- The round wall of a small sealed tank, lying level, whose air cushion takes up a coolant loop's expansion.
- Datum: the tank's axis.
- With the liquid's surface 13.5 mm below the axis, at least 1.25 l of air must remain above it.
- Flat plates are welded on both ends and carry every connection. These stand 33 mm off the axis, with hexagons 22 mm over the corners that must lie within the shell's bore.
- Two cradles underneath, 130 mm apart, are welded on.
- Neighbours leave 109 mm across the tank: 53 mm on one side of its axis and 56 mm on the other.
- 25% glycol and air, up to 5 bar.
- Quantity: 400 a year.

The connections need a bore of at least 2 × (33 + 11) = 88 mm, and the nearer neighbour allows 2 × 53 = 106 outside. Standard 101.6 × 2 mm tube lies between, with a 97.6 mm bore.

Its length follows from the air. Above a surface 13.5 mm below the axis, the bore's section is about 5,040 mm², so 250 mm of tube holds 1.26 l.

At 5 bar the hoop stress is 0.5 × 97.6 / 4 = 12 MPa. I choose 316 for the glycol, and because it welds to stainless end plates and cradles.

With all connections in the ends, the shell needs no holes. It is sawn square to length, and the only pressure welds are the two round seams at its ends.

The model, in FreeCAD:

```python
"""Tank shell. The tank has no vent: charged with air down to its level switch at 0.5 bar, it keeps 1.25 l, which takes up 0.5 l of expansion before the relief valve lifts.
Drawn standing on one end: the tank's axis is z, and that end is at z = 0."""

import FreeCAD as App
import Part
from FreeCAD import Vector

SHELL_D = 101.6
SHELL_WALL = 2
TANK_L = 250

outer = Part.makeCylinder(SHELL_D / 2, TANK_L)
inner = Part.makeCylinder(SHELL_D / 2 - SHELL_WALL, TANK_L)
result = outer.cut(inner)

Part.show(result)
```
